We need the main frame of a thermal cycler: it ties lid hinge, heat sink, power supply and mains inlet together and is earthed.

Datum: X from the centre, Y forward from the back face, Z up from the floor's underside.

- **Tray bosses, for 2.9 mm tapping screws:** X ±118, Y 31 and 133.
- **Supply, 1 kg:** M4 from below, X ±75, Y 48 and 98.
- **Bulkhead's foot:** M4, X ±90, Y 149.
- **Through the back, M4:** heat sink X ±60, Z 146.5; fan plate X ±90, Z 101; hinge tongue X ±22, Z 156.5.
- **Deck:** rests at Z 166; M4 at X ±100, Y 12. Hinge: M4 at X ±39, Y 11.5.
- **Snap-in parts for 1.5 mm panels:** inlet 27.5 x 47.5 at X -80, Z 70; USB 15 x 16.5 at X 80, Z 70; lid socket 16 x 6.5 at X 0, Z 156.5.

The hinge pulls up with 148 N at Y -1. Above the floor, 218 mm of width is free. 3,000 a year.

Floor, back wall and a ledge for deck and hinge are one sheet, so no joint lies between the hinge's screws and those of the heat sink. I use 1.5 mm galvanised DX51D, laser-cut and bent: the snap-in parts need that thickness, and the steel carries the earth connection.

The hinge's axis lies only 1 mm behind the back face. Its 148 N can therefore run down almost in the plane of the wall, through the tongue's screws, which spares the ledge most of the bending. The ledge is 19 mm deep and has room for the four screws of hinge and deck.

The sheet is 217 mm wide to fit the 218 mm. Only at floor level do four ears, 26 mm wide, reach out to the tray's bosses.

Bends have an inside radius of 1.5 mm, one thickness. The ledge and the tongue's place have 5.4 mm holes for clinch nuts, since nobody can hold a loose nut behind them once the instrument is built. A 4 mm hole beside the inlet takes a pressed-in earth stud.

CAD program (build123d, mm):

```python
"""Chassis. Floor, back wall and the ledge that carries the hinge.

Here Y runs backward, with the back face at Y 163, and the floor's underside is at Z 17.
"""

from build123d import *

SIDES = (-1, 1)


def pairs(x, *others):
    """Places left and right of the middle."""
    return [(s * x, other) for other in others for s in SIDES]


CLEAR = 3.2
M4_CLEAR = 4.5
CLINCH_HOLE = 5.4
BACK = 163
COVER_X = 109
STAND = 17  # top of the tray's bosses
BLOCK_TOP = 190
BLOCK_H = 13
BLOCK_Z = BLOCK_TOP - BLOCK_H
GASKET_T = 3
SQUEEZED = 2 / 3
RETAINER_T = 2.5
MOAT_Z = BLOCK_Z - SQUEEZED * GASKET_T
RETAINER_Z = MOAT_Z - RETAINER_T
LEAD_Z = RETAINER_Z - SQUEEZED * GASKET_T  # the leads leave between two gaskets
SHOULDER_Z = LEAD_Z - SQUEEZED * GASKET_T
DECK_SCREWS = pairs(100, 16, 151)
HINGE_SCREWS, TONGUE_SCREWS = pairs(39, 151.5), pairs(22, 173.5)
STEEL, STEEL_X = 1.5, COVER_X - 0.5
LEDGE_Z = 183
FLOOR_Y = 6
DUCT_Z = 128
SINK_BASE = 10
SINK_SCREWS, DUCT_SCREWS = pairs(60, SHOULDER_Z - SINK_BASE / 2), pairs(90, DUCT_Z - 10)
FLOOR_SCREWS, EARS = pairs(90, 14), pairs(118, 30, 132)
SUPPLY_Y = 90
SUPPLY_HOLES = pairs(75, -25, 25)
INLET, INLET_CUT, EARTH = (-80, 87), (27.5, 47.5), (-45, 72)
SOCKET, SOCKET_CUT, USB, USB_CUT = (0, TONGUE_SCREWS[0][1]), (16, 6.5), (80, INLET[1]), (15, 16.5)
BASE_Y = 146


def slab(length, width, h, r=0, draft=0):
    """A block with its root on z = 0; a negative h hangs it."""
    with BuildPart() as block:
        with BuildSketch():
            RectangleRounded(length, width, r) if r else Rectangle(length, width)
        extrude(amount=abs(h), taper=draft)
    return block.part if h > 0 else block.part.mirror(Plane.XY)


def bent(width, t, *middle, plane=Plane.YZ):
    """Sheet along a middle line with square corners, bent to an inside radius of one thickness."""
    corners, start = [Vector(p) for p in middle], middle[0]
    with BuildPart() as sheet:
        with BuildSketch(plane):
            with BuildLine():
                for before, corner, after in zip(corners, corners[1:], corners[2:]):
                    leg = Line(start, corner + (before - corner).normalized() * 1.5 * t)
                    start = TangentArc(leg @ 1, corner + (after - corner).normalized() * 1.5 * t, tangent=leg % 1) @ 1
                Line(start, middle[-1])
            trace(line_width=t)
        extrude(amount=width / 2, both=True)
    return sheet.part


def wall_holes(y, d, places):
    return [Pos(x, y, z) * Rot(90, 0, 0) * Cylinder(d / 2, 3 * STEEL, mode=Mode.PRIVATE) for x, z in places]


floor, back, ledge = STAND + STEEL / 2, BACK - STEEL / 2, LEDGE_Z - STEEL / 2
with BuildPart() as chassis:
    add(bent(2 * STEEL_X, STEEL, (FLOOR_Y, floor), (back, floor), (back, ledge), (BASE_Y - 2, ledge)))
    with Locations(*[(0, y, STAND) for _, y in EARS[::2]]):
        add(slab(2 * EARS[1][0] + 10, 26, STEEL, 3))
    for d, places in ((CLEAR, EARS), (M4_CLEAR, FLOOR_SCREWS + [(x, SUPPLY_Y + y) for x, y in SUPPLY_HOLES])):
        with Locations(*[(x, y, floor) for x, y in places]):
            Hole(d / 2, STEEL)
    with Locations(*[(x, y, LEDGE_Z) for x, y in HINGE_SCREWS + DECK_SCREWS[2:]]):
        Hole(CLINCH_HOLE / 2, STEEL)
    for d, places in ((M4_CLEAR, SINK_SCREWS + DUCT_SCREWS), (CLINCH_HOLE, TONGUE_SCREWS), (4, [EARTH])):
        add(wall_holes(back, d, places), mode=Mode.SUBTRACT)
    with BuildSketch(Plane.XZ.offset(-BACK)):
        for place, cut in ((SOCKET, SOCKET_CUT), (USB, USB_CUT)):
            with Locations(place):
                RectangleRounded(*cut, 0.5)  # takes a snap-in socket
        with Locations(INLET):
            RectangleRounded(*INLET_CUT, 2)  # takes an IEC C14 inlet with switch
    extrude(amount=STEEL, mode=Mode.SUBTRACT)

result = chassis.part
```
